Each end of a stacker's two lift chains has to be held to a 30 mm steel plate and drawn in by up to 40 as the chain stretches, which makes 800 anchors a year. The plate has a 17 mm hole square under the chain's line and can be reached with a spanner from both faces. The leaf chain ends in two pairs of plates, each pair 5 thick and 14.4 high, with 5 between the pairs, on a headed pin of 5.95 that allows 26 between its head and clip; the pull is 10.7 kN, repeated at every lift. The chain's next plates, 15 high, lie between and outside these pairs, and their first pin is 15.875 further along.

A threaded shank gives both the hold and the adjustment. It is M16 to pass the 17 hole, and 110 long: 48 above the plate, 30 through it and 32 below for a nut and a thin locknut. A second locknut, 8 high, lies on top, which leaves 40 of take-up.

Anchor and shank are turned in one from 42CrMo4. The thread's undercut of 13.5 is the smallest section: 10,700 / 143 = 75 MPa.

The head is 26 across, to suit the pin. Two milled slots of 5.4 take the pairs of plates and leave three fingers, so the pin shears in four planes: 10,700 / 4 / 27.8 = 96 MPa. With one slot and two fingers it would be twice that. The slots are 17 deep, which leaves nearly 2 under the chain's plates. The fingers end 8 above the pin, which leaves 15.875 - 7.5 - 8 = 0.4 under the next plates, so they can't be longer. The pin's 6 mm hole is reamed in a jig through all three fingers.

The model, in build123d:

```python
"""Chain anchor."""

from functools import cache
from build123d import *

CHAIN_W = 20
LEAF = CHAIN_W / 8
ANCHOR_D = 26
ANCHOR_HEAD = 30
ANCHOR_SHANK = 110
ANCHOR_PIN_Z = 22
ANCHOR_SLOT = 5.4
ANCHOR_SLOT_DEPTH = 17
UP = (0, 0, 1)
RIGHT = (1, 0, 0)
CUT = Mode.SUBTRACT


def at(x=0, y=0, z=0, way=UP):
    """A place whose own z points that way; where it lies level, its own y points up."""
    return Plane((x, y, z), x_dir=Vector(UP).cross(Vector(way)) if abs(way[2]) < 1 else RIGHT, z_dir=way).location


def outline(*corners):
    """A polygon; a third number rounds that corner, or chamfers it if negative."""
    with BuildSketch() as shape:
        Polygon(*[c[:2] for c in corners], align=None)
        for x, y, size in (c for c in corners if len(c) > 2 and c[2]):
            corner = shape.vertices().sort_by_distance((x, y, 0))[0]
            fillet(corner, size) if size > 0 else chamfer(corner, -size)
    return shape.sketch


def section(*corners):
    """Half the section of a round piece, from diameters and heights."""
    return Plane.XZ * outline(*[(d / 2, *rest) for d, *rest in corners])


def block(x0, x1, y0, y1, z0, z1, mode=Mode.ADD):
    with Locations(((x0 + x1) / 2, (y0 + y1) / 2, (z0 + z1) / 2)):
        Box(abs(x1 - x0), abs(y1 - y0), abs(z1 - z0), mode=mode)


def boss(d, z0, z1, *places, mode=Mode.ADD):
    with Locations(*(places or [at()])), Locations((0, 0, (z0 + z1) / 2)):
        Cylinder(d / 2, abs(z1 - z0), mode=mode)


@cache
def make_chain_anchor():
    """M16 shank; three fingers take the chain's last two pairs of inner plates, so the pin has four shear planes"""
    with BuildPart() as anchor:
        revolve(section((0, -ANCHOR_SHANK), (16, -ANCHOR_SHANK, -1.5), (16, -4), (13.5, -4), (13.5, 0), (ANCHOR_D, 0, -0.5), (ANCHOR_D, ANCHOR_HEAD, -1), (0, ANCHOR_HEAD)), Axis.Z)
        for x in (-2 * LEAF, 2 * LEAF):
            block(x - ANCHOR_SLOT / 2, x + ANCHOR_SLOT / 2, -ANCHOR_D, ANCHOR_D, ANCHOR_HEAD - ANCHOR_SLOT_DEPTH, ANCHOR_HEAD, CUT)
        boss(6, -ANCHOR_D / 2, ANCHOR_D / 2, at(0, 0, ANCHOR_PIN_Z, RIGHT), mode=CUT)
    return anchor.part


result = make_chain_anchor()
```
